A depth camera in a delivery robot looks out through an opening in the white shell. The opening needs a clear cover that keeps out dust, drinks and fingers. Heights are from the floor.

- Opening: 66 mm wide and 70 high, with 12 mm corners, centred 503 mm up.
- Shell: its inner face there has a radius of 213 mm and leans inward by 5 degrees going up.
- The cover goes on from the inside; nothing may stand proud of the shell.
- The camera's case comes within 4.5 mm of the shell's inner face.
- It must not bend the camera's view unevenly, and must survive knocks and daily wiping.
- 600 a year.

Knocks rule out glass and brittle acrylic, so the pane is clear polycarbonate. At 2 mm it leaves 2.5 mm to the camera's case and has an even thickness all over, which keeps the view true.

Bare polycarbonate scratches easily, and under daily wiping its view would haze. The outer face therefore has a clear hard coat of 5 to 10 µm, which resists scratching far better and is too thin to change the fit. The coat goes on after forming, as common hard coats crack when bent, and with the land masked for the bond.

A flat piece would not seat. Across its 80 mm width the shell curves by 40²/(2 × 213) = 3.8 mm, so it would touch only along its sides. The sheet is therefore draped warm over a form with the shell's own curve and lean, then trimmed square.

The pane is 84 mm high, which gives a 7 mm land all round the opening for the bond. Square corners cost nothing, as the shell hides them, and make the trimming simple. There are no holes for a crack to start from, but a nick in a trimmed edge can start one too, so the edges are finished smooth.

CAD program (FreeCAD, mm):

```python
"""Lower pane."""

import FreeCAD as App
import Part
from FreeCAD import Vector
from math import asin, cos, degrees, radians, sin, tan

SHELL_R = 235
TUCK_Z, TUCK_R = 130, 260
KNEE_Z, KNEE_R = 183, 2500
LEAN = 5
SHELL_WALL = 4
WINDOWS = ((503, 70), (833, 26))
WINDOW_W = 66
PANE_T = 2


def skin(z, inset=0):
    """Radius of the skin at a height, and the degrees by which its normal points up."""
    centre, radius = (TUCK_Z, TUCK_R) if z < TUCK_Z else (min(z, KNEE_Z), KNEE_R)
    lean = min(asin((z - centre) / (radius - inset)), radians(LEAN))
    beyond = z - centre - (radius - inset) * sin(lean)
    return SHELL_R - radius + (radius - inset) * cos(lean) - beyond * tan(lean), degrees(lean)


def cone(inset, low, high):
    """All that lies inside the skin, between two heights above the knee."""
    body = Part.makeCone(skin(low, inset)[0], skin(high, inset)[0], high - low, Vector(0, 0, low))
    # The seam goes to the back, clear of the windows
    return body.rotated(Vector(0, 0, 0), Vector(0, 0, 1), 180)


def make_camera_pane(z, height):
    """Formed warm, its edges finished smooth; the outer face then gets a clear hard coat of 5 to 10 µm, with the land masked."""
    low, high = z - height / 2 - 7, z + height / 2 + 7
    pane = cone(SHELL_WALL, low, high).cut(cone(SHELL_WALL + PANE_T, low, high))
    width = WINDOW_W + 14
    front = Part.makeBox(SHELL_R, width, 2000, Vector(skin(z, SHELL_WALL)[0] - 12, -width / 2, -1000))
    return pane.common(front)


result = make_camera_pane(*WINDOWS[0])
Part.show(result)
```
